Five times a year a plate is needed that joins four track wheels, a belt clamp and an arm's 50 x 50 mm foot into one carriage, running 1.5 mm above a 20 mm wide beam. From the plate's centre, with x across the beam, the front wheels' M5 axles stand at x -15.9, y ±15 mm, and the rear ones turn on eccentrics with 7.1 mm collars centred at x 15.9, y ±15.8 mm; the axles' heads are 9 mm wide and 1.5 mm high and lie under the foot. The clamp below has two bosses, 5.4 mm wide and 3.5 mm high, at y ±9 mm, which take a belt pull of up to 28 N, and a 2.2 mm tapping screw goes into each from above, its head in a hollow of the foot; the foot is held by 3 mm thread-forming screws from below at (21.2, -6), (6.5, -21.2) and their opposites, and brings a tilting moment of about 0.7 N m.

All four wheels must stand square and in line, so the plate is milled from 6061 and its axle holes are cut in one set-up. It is 50 x 50 x 6 mm, matching the foot.

The front axles get close 5.1 mm holes and set the track. The rear holes are 7.2 mm, for the eccentrics' collars, which press the wheels in and take up play. Pockets 2 mm deep sink the axle heads 0.5 mm below the top, so the foot lies flat.

From below, two pockets of 5.7 mm take the clamp's bosses. The belt then pulls on the bosses and not on thin screws. Four countersinks keep the foot's screws clear of the beam.

With 4 mm left under the heads and 2.5 mm over the bosses, the tilting moment stresses the middle section by less than 5 MPa. Each of two opposite edges also has a small round-backed notch.

The part in CadQuery (millimetres):

```python
"""Carriage plate."""

import cadquery as cq

SIDES = (-1, 1)
CLEAR = {2.5: 2.9, 3: 3.4, 4: 4.5, 5: 5.5, 6: 6.6}
PLAY = 0.02
BAR = 20
LIP, GROOVE_DEPTH = 1.8, 6.1
GROOVE = [(4.6, 0), (3.1, 1.5), (3.1, LIP), (5.5, LIP), (5.5, 3.4), (2.8, GROOVE_DEPTH)]
PLATE = 50
PLATE_THICK = 6
PLATE_CORNER = 4
NOTCH, NOTCH_ROUND = (6.6, 2.8, 2.3), 2
WHEEL_D = 15.2
WHEEL_WIDTH = 8.8
WHEEL_VEE = 1.5
WHEEL_X, WHEEL_Y = (BAR + WHEEL_D + WHEEL_WIDTH) / 2 - WHEEL_VEE - GROOVE[0][0] + PLAY, 15
ECCENTRIC = 0.8
AXLE_SINK = 2
AXLE_HOLES, AXLE_POCKETS = (5.1, 7.2), (9.5, 11)
CLAMP_SCREWS = [(0, s * 9) for s in SIDES]
CLAMP_BOSS, CLAMP_POCKET = (5.4, 3.5), 5.7  # two bosses stand in the plate and take the belt's pull
RISER_SCREWS = [(21.2, -6), (-21.2, 6), (6.5, -21.2), (-6.5, 21.2)]
RISER_SINK = 2

FIXED_AXLES = [(-WHEEL_X, s * WHEEL_Y) for s in SIDES]
ECCENTRIC_HOLES = [(WHEEL_X, s * (WHEEL_Y + ECCENTRIC)) for s in SIDES]


def notch_sketch():
    """The round-backed notches in the middle of both flanks."""
    return (
        cq.Sketch()
        .push([(0, s * PLATE / 2) for s in SIDES])
        .rect(NOTCH[0], 2 * NOTCH[1])
        .reset()
        .vertices()
        .fillet(NOTCH_ROUND)
    )


plate = (
    cq.Workplane("XY")
    .box(PLATE, PLATE, PLATE_THICK, centered=(True, True, False))
    .edges("|Z")
    .fillet(PLATE_CORNER)
)
plate = (
    plate.copyWorkplane(cq.Workplane("XY", origin=(0, 0, PLATE_THICK)))
    .placeSketch(notch_sketch())
    .cutBlind(-NOTCH[2])
)

for spots, hole, pocket in zip((FIXED_AXLES, ECCENTRIC_HOLES), AXLE_HOLES, AXLE_POCKETS):
    plate = (
        plate.copyWorkplane(cq.Workplane("XY", origin=(0, 0, PLATE_THICK)))
        .pushPoints(spots)
        .cboreHole(hole, pocket, AXLE_SINK)
    )

# seen from below, y runs the other way
underside = cq.Workplane(cq.Plane(origin=(0, 0, 0), xDir=(1, 0, 0), normal=(0, 0, -1)))
plate = (
    plate.copyWorkplane(underside)
    .pushPoints([(x, -y) for x, y in CLAMP_SCREWS])
    .cboreHole(2.5, CLAMP_POCKET, CLAMP_BOSS[1])
)
plate = (
    plate.copyWorkplane(underside)
    .pushPoints([(x, -y) for x, y in RISER_SCREWS])
    .cskHole(CLEAR[3], RISER_SINK * 3, 90)
)

result = plate
```
